Customers return a toy when something rattles in it. In our quadcopter's battery pack a soft pouch cell, 17 by 32 mm and 7.5 g, lies under a flat lid with a gap of 0.9 mm. The gap is there because the cell swells as it ages, most of all in its middle, and it must stay usable for that.

Find something that keeps the cell still from the first day, in any position and after falls from 1 m, without pressing hard on the pouch or filling the gap. It has to go in before the lid is closed and stay in place meanwhile. Each pack takes one near each end of the cell, centred 3.5 mm from the end, so we need 400,000 a year.

Only something softer than the pouch can fill a gap that the cell will later want back, so this is a foam pad. It is die-cut from self-adhesive strip and stuck on the cell, where it stays while the lid goes on.

At 1.2 mm thick it is squeezed by a quarter in the 0.9 mm gap. That keeps a light, steady push on the cell, with travel left for some swelling. A pad of just 0.9 mm would touch without pressing, and the cell could still tick.

It is 5.2 mm square with corners rounded to 1 mm. Centred 3.5 mm from the cell's end, it stops 0.9 mm short of the edge, and the two pads together leave almost 20 mm of the cell's middle free to rise.

The part in build123d (millimetres):

```python
"""Cell pad. Soft foam between the cell and the lid, drawn before the lid squeezes it by a quarter"""

from build123d import *

FOAM_W = 5.2
FOAM_R = 1
CELL_PAD_T = 1.2

with BuildPart() as pad:
    with BuildSketch():
        RectangleRounded(FOAM_W, FOAM_W, FOAM_R)
    extrude(amount=CELL_PAD_T)

result = pad.part
```
